- Frames a door opening from inside, in a 1.9 mm sheet wall. The door, about 10 kg, hangs on it, shuts against it and locks behind it.
- Door line, from its lower hinge corner (across, up): (0, 0), (0, 509), (825, 352), (915, 0) mm. The wall is cut 1.5 mm outside this line, and the door's edge lies 1.5 mm inside it.
- Two hinges on the upright edge at x = 0, centred 96 and 405 mm up. Each has three M5 x 10 screws, 26 mm apart and 21 mm outside the line. They pass 2.5 mm of hinge and the wall.
- Lock at (813, 186). Its cam reaches 54 mm towards the slanted edge and turns 6.8 mm behind the wall's outer face.
- The wall's fold is 82 mm outside the hinge edge.
- Rain, engine heat, vibration; 80 a year.

Sheet of 1.9 mm can't hold an M5 thread, so this frame has to be both the nut for the hinges and the stop for the door. The cam sets how thick it may be: behind the wall, 4.9 mm is left. Plate of 4.76 mm leaves 0.1 mm of that, and takes the screws over its full depth. The coating needs more than that: both faces of door and frame carry about 0.07 mm each, 0.28 mm in all, so without a shim the cam binds by about 0.2 mm, and by more where the plate runs thick. A 0.5 mm shim between lock and cam is therefore asked of the lock's designer. It sets the cam back to 7.3 mm behind the outer face, which leaves about 0.3 mm over the coats for plate that runs thick. A thinner frame wouldn't replace the shim, because the cam also turns over the door's own stiffener, which is of the same 4.76 mm plate.

On the three free sides the frame reaches 10 mm inside the door line, so the shut door laps it by 8.5 mm. The cam catches it by about 10 mm at the slanted edge. On the hinge side it stays 3 mm outside the line, and the strip is 29 mm wide to hold the six tapped holes. Elsewhere it is 30 mm wide.

It is one flat ring of S235, laser-cut and tapped, then welded behind the wall before coating. Cutting it in one piece keeps hinges and stop true to each other.

The model, in build123d:

```python
"""Engine door jamb. x starts at the wall's fold and y at the ground, so the brief's (0, 0) lies at (82, 840); z = 0 is the middle of the plate."""

import math
from functools import cache
from build123d import *

def grid(xs, ys):
    return [(x, y) for x in xs for y in ys]


Z = Vector(0, 0, 1)
T5 = 4.76
ENGINE_DOOR = [(82, 840), (82, 1349), (907, 1192), (997, 840)]
ENGINE_HINGES = (936, 1245)
HINGE_HOLES = grid([21], (-26, 0, 26))


def outline(points, mode=Mode.ADD):
    """Sketches a polygon; a third number rounds that corner."""
    edges, ends = [], []
    for before, (x, y, *radius), after in zip(points[-1:] + points[:-1], points, points[1:] + points[:1]):
        p = Vector(x, y)
        a, b = (Vector(*before[:2]) - p).normalized(), (Vector(*after[:2]) - p).normalized()
        half = math.radians(a.get_angle(b)) / 2
        leg = radius[0] / math.tan(half) if radius else 0
        ends.append((p + a * leg, p + b * leg))
        if radius:
            edges.append(Edge.make_three_point_arc(p + a * leg, p + (a + b).normalized() * radius[0] * (1 / math.sin(half) - 1), p + b * leg))
    edges += [Edge.make_line(a[1], b[0]) for a, b in zip(ends, ends[1:] + ends[:1]) if (a[1] - b[0]).length > 1e-6]
    add(Face(Wire(edges)), mode=mode)


def holes(diameter, points):
    with Locations(*points):
        Circle(diameter / 2, mode=Mode.SUBTRACT)


def inset(points, by):
    """A polygon with its edges moved inward: all by one size, or each (the one that starts at that point) by its own."""
    points = [Vector(*p) for p in points]
    by = by if isinstance(by, (list, tuple)) else [by] * len(points)
    pairs = list(zip(points, points[1:] + points[:1]))
    turn = math.copysign(1, sum(a.cross(b).Z for a, b in pairs))
    inward = [Z.cross(b - a).normalized() * turn for a, b in pairs]
    moved = []
    for k, p in enumerate(points):
        m, n = inward[k - 1], inward[k]
        moved.append((p.X + (by[k - 1] * n.Y - by[k] * m.Y) / m.cross(n).Z, p.Y + (by[k] * m.X - by[k - 1] * n.X) / m.cross(n).Z))
    return moved


def hinge_holes(u, levels, leaf):
    """Screw holes of the leaves on the door (leaf 1) or on the wall (leaf -1)."""
    return [(u + leaf * du, v + dv) for v in levels for du, dv in HINGE_HOLES]


def door_jamb(door, hinges):
    """The door shuts against it, and the lock's cam turns behind it."""
    with BuildPart() as jamb:
        with BuildSketch():
            outline([(*p, 5) for p in inset(door, [-32, -20, -20, -20])])
            outline([(*p, 5) for p in inset(door, [-3, 10, 10, 10])], Mode.SUBTRACT)
            holes(5, hinge_holes(door[0][0], hinges, -1))
        extrude(amount=T5 / 2, both=True)
    return jamb.part


@cache
def make_engine_door_jamb():
    return door_jamb(ENGINE_DOOR, ENGINE_HINGES)


result = make_engine_door_jamb()
```
